Spare floor cable, up to 18 mm thick and 10 kg in all, has to hang on the side of a welding positioner's column, out of the way of feet and sparks. The hook fixes to two M6 threads, 60 mm apart on a level line, in the column's flat 6 mm wall; 77 mm below that line are the middles of two upright access slots, 16 × 48 mm and 37 mm to each side, which the hook should cover in use and uncover when it is taken off. A motor travels past 81.5 mm out from the wall and must leave a 25 mm finger gap, and 160 hooks are needed a year.

The finger gap allows 56 mm from the wall, so the hook stands out 55. One strip of 4 mm S235, laser-cut and bent twice, makes back, shelf and lip. That leaves 47 mm inside, enough for two 18 mm cables side by side, and the 40 mm lip keeps them in.

The back doubles as the slots' cover. They span 90 mm across and end 101 mm below the screws. I make the hook 100 mm wide and put the shelf 161 mm below the screws, so the plain back closes both slots.

With 100 N at the lip the bend sees 100 × 55 = 5,500 N mm on a section modulus of 100 × 4² / 6 = 267 mm³, or 21 MPa. The upper corners of back and lip are rounded by 6 mm, because hands reach past them. The lip also has a 12 mm hole.

CAD program (build123d, mm):

```python
"""Cable hook. Its back lies on y = 0 and its shelf on z = 0."""

import math
from build123d import *

BRACKET_T, BRACKET_R = 4, 4
HOOK_W, HOOK_Z, HOOK_BACK, HOOK_LIP, HOOK_EYE = 100, 996, 176, 40, 12
HOOK_OUT = 55  # the motor passes it by 26.5; a finger's gap to ISO 13854 is 25
HOOK_BOLT_X, HOOK_BOLT_Z = 30, 1157
CLEAR = {3: 3.4, 4: 4.5, 5: 5.5, 6: 6.6, 8: 9, 10: 11, 12: 13.5}


def bends(points, closed=True):
    """For each corner (point, radius): where its arc starts, passes and ends."""
    out = []
    for k, (p, r) in enumerate(points):
        if not r or not closed and k in (0, len(points) - 1):
            out.append((p, None, p))
            continue
        a, b = (points[k - 1][0] - p).normalized(), (points[(k + 1) % len(points)][0] - p).normalized()
        half = math.acos(max(-1, min(1, a.dot(b)))) / 2
        out.append((p + a * (r / math.tan(half)), p + (a + b).normalized() * (r / math.sin(half) - r), p + b * (r / math.tan(half))))
    return out


def outline(points):
    """A face inside corners (x, y) or (x, y, radius)."""
    corners, edges = bends([(Vector(p[0], p[1]), p[2] if len(p) > 2 else 0) for p in points]), []
    for (a, mid, b), (c, _, _) in zip(corners, corners[1:] + corners[:1]):
        if mid is not None:
            edges.append(Edge.make_three_point_arc(a, mid, b))
        if (c - b).length > 1e-6:
            edges.append(Edge.make_line(b, c))
    face = Face(Wire(edges))
    return face if face.normal_at().Z > 0 else -face


def bent(points, t, r):
    """The section of a bent sheet: one surface runs through the points, the metal lies to its left."""
    ways = [(Vector(*b) - Vector(*a)).normalized() for a, b in zip(points, points[1:])]
    near, far = [], []
    for p, a, b in zip(points, [ways[0], *ways], [*ways, ways[-1]]):
        turn = a.cross(b).Z
        shift = Vector(-a.Y - b.Y, a.X + b.X) * (t / (1 + a.dot(b)))
        near.append((*p, 0 if abs(turn) < 1e-9 else r + t * (turn > 0)))
        far.append((p[0] + shift.X, p[1] + shift.Y, 0 if abs(turn) < 1e-9 else r + t * (turn < 0)))
    return outline(near + far[::-1])


def both(v):
    return (-v, v)


def facing(point, way):
    """A place at the point whose z looks along the way."""
    return Plane(origin=point, z_dir=way).location


def cut(places, points):
    tool = Solid.revolve(Plane.XZ * outline(points), 360, Axis.Z)
    add([p * tool for p in places], mode=Mode.SUBTRACT)


def holes(places, d, depth):
    cut(places, [(0, 0), (d / 2, 0), (d / 2, -depth), (0, -depth)])


with BuildPart() as part:
    with BuildSketch(Plane.YZ):
        add(bent([(-HOOK_OUT, HOOK_LIP), (-HOOK_OUT, 0), (0, 0), (0, HOOK_BACK)], BRACKET_T, BRACKET_R))
    extrude(amount=HOOK_W / 2, both=True)
    fillet([e for e in part.edges().filter_by(Axis.Y) if e.center().Z > HOOK_LIP - 1], 6)
    holes([facing((x, -BRACKET_T, HOOK_BOLT_Z - HOOK_Z), (0, -1, 0)) for x in both(HOOK_BOLT_X)], CLEAR[6], BRACKET_T)
    holes([facing((0, -HOOK_OUT, HOOK_LIP - 14), (0, -1, 0))], HOOK_EYE, BRACKET_T)

result = part.part
```
